The shaking drive of our bead mill floats between springs on four fixed posts. Each post needs two identical end pieces that hold a spring and stop the drive: one on the base plate, and one turned over near the top. That makes eight per machine, 2,400 a year.

Measure from the base plate along the post, which is 8 mm thick and has an M8 thread up to 17 mm. The upper place mirrors this, with thread to spare. The spring is 24 mm outside and 20 mm inside, with a rate of 3.1 N/mm and a free length of 38 mm below and 28 mm above. Its far end lies at 26 mm, and it must work at a length of 23 mm. That end can move 4 mm along the post and 2.75 mm sideways. Inside the spring, a rubber nose on the drive ends at 18 mm, in a ring 17 mm outside and 13.5 mm inside. It must be caught after 4 mm of travel. The place is dry and inside the case.

Two lengths follow from the spring and the nose. The spring's end has to lie at 26 - 23 = 3 mm, so the flange is 3 mm thick. The stop has to stand 4 mm short of the nose, at 14 mm.

The flange is 28 mm across and carries at most (38 - 19) x 3.1 = 59 N. Two flats, 24 mm apart, take a spanner and still support the whole 24 mm spring. A spigot of 19.5 mm, 3 mm high, centres the spring with 0.25 mm of play all round.

Above it the stop narrows to 17 mm. When the drive sways 2.75 mm at its resting height, the spring leans about 2.75 x 11/23 = 1.3 mm at the stop's end, and it has 1.5 mm there. The stop still matches the nose's 17 mm ring.

An M8 thread runs right through, so the piece screws onto either end of the post. It is turned from free-cutting steel, which suits 2,400 small threaded parts a year, and zinc plated.

CAD program (OpenSCAD, mm):

```openscad
// Lower retainer.

$fn = 96;

SPRING_D = 24;
SPRING_L = 23;
BOUNCE = 4;
CUP_D = 28;
SPIGOT_D = 19.5;
SPIGOT_H = 3;
STOP_D = 17;
RETAINER_T = 3;
SEAT_H = 8;
RETAINER_H = RETAINER_T + SPRING_L - SEAT_H - BOUNCE;
BORE_D = 8;
eps = 0.01;

// A round piece from [diameter, from, to] along z.
module turned(steps, bore = 0) {
    bottom = min([for (s = steps) s[1]]);
    top = max([for (s = steps) s[2]]);
    difference() {
        union() {
            for (s = steps)
                translate([0, 0, s[1]])
                    cylinder(d = s[0], h = s[2] - s[1]);
        }
        if (bore > 0)
            translate([0, 0, bottom - eps])
                cylinder(d = bore, h = top - bottom + 2 * eps);
    }
}

module retainer() {
    intersection() {
        turned([
            [CUP_D, 0, RETAINER_T],
            [SPIGOT_D, 0, RETAINER_T + SPIGOT_H],
            [STOP_D, 0, RETAINER_H]
        ], bore = BORE_D);
        cube([2 * CUP_D, SPRING_D, 2 * SPRING_L], center = true);  // spanner flats
    }
}

retainer();
```
